The pressed foot of a mobile whiteboard is an open channel, weakest against twist, and needs closing where it bolts to the panel. Two M10 screws at x = ±10 mm, with 16 mm washers and 20 kN each, bear upward on this piece, which sits against a spacer 13 mm below the crown's top. At that level the channel's inner walls cross the screw line at x = −26.5 and +28.6 mm, lean outward by 2° going down, and curve toward +x away from it with radii of about 194 and 256 mm. The yearly need is 4,000.

To close the channel, the plate must reach both walls and be welded to them. It is laser-cut from 6 mm S235, and its two long sides follow the walls' curves with 0.2 mm of play. That lets it drop in from below yet leaves a gap that a fillet weld bridges easily.

At the screw line it is 54.7 mm wide. It runs 70 mm along the channel, so each wall gets a weld of nearly that length, and the section there becomes a closed box, much stiffer in twist than the open arm.

Two 11 mm holes pass the screws. The washers bear on flat plate with the spacer directly behind, so the clamp force squeezes solid steel and does not bend the plate. The corners have 4 mm radii, and the edges are tumbled after cutting.

The part in CadQuery (millimetres):

```python
"""Root plate. Spans the waist from wall to wall, below the crown's corner radii."""

from math import atan2, cos, hypot, radians, sin, tan
import cadquery as cq

SCREW_HOLE = 11
SCREW_PITCH = 20
STEM_X = 99
STEM_Y = 360  # half the wheelbase: 100 N at the top edge lifts no wheel, and the toes pass an 800 door
FOOT_H = 96
FOOT_DRAFT = 2
FOOT_T, FOOT_TRIM = 3, 6  # hot-rolled pickled sheet, and the skirt that is trimmed off after drawing
TOE_W, TOE_OVER = 44, 22
INNER_APEX, INNER_R, OUTER_APEX, OUTER_R = -43, 200, 26, 250  # the V from above
SPACER_T = 10
ROOT_L, ROOT_T, ROOT_R, WELD_PLAY = 70, 6, 4, 0.2
SPACER_Z = -FOOT_T - SPACER_T
ROOT_INSET = FOOT_T + WELD_PLAY + (FOOT_H + FOOT_TRIM + SPACER_Z) * tan(radians(FOOT_DRAFT))
REACH, SPLAY = hypot(STEM_X, STEM_Y), atan2(STEM_X, STEM_Y)
SIDES = (-1, 1)
SCREW_XS = [s * SCREW_PITCH / 2 for s in SIDES]


def waist_centre(apex, radius, side):
    """The x of the centre of the arc that rounds an apex of the V, tangent to both arms."""
    x = side * TOE_W / 2 * cos(SPLAY) + (REACH + TOE_OVER) * sin(SPLAY)
    y = -side * TOE_W / 2 * sin(SPLAY) + (REACH + TOE_OVER) * cos(SPLAY)
    return apex + radius * hypot(x - apex, y) / y


inner, outer = (
    cq.Workplane("XY").moveTo(waist_centre(apex, radius, side), 0).circle(radius + side * ROOT_INSET).extrude(ROOT_T)
    for apex, radius, side in ((INNER_APEX, INNER_R, -1), (OUTER_APEX, OUTER_R, 1))
)

plate = (
    cq.Workplane("XY")
    .box(REACH, ROOT_L, ROOT_T, centered=(True, True, False))
    .intersect(inner)
    .cut(outer)
    .edges("|Z")
    .fillet(ROOT_R)
    .faces(">Z")
    .workplane(origin=(0, 0, 0))
    .pushPoints([(x, 0) for x in SCREW_XS])
    .hole(SCREW_HOLE)
)

result = plate
```
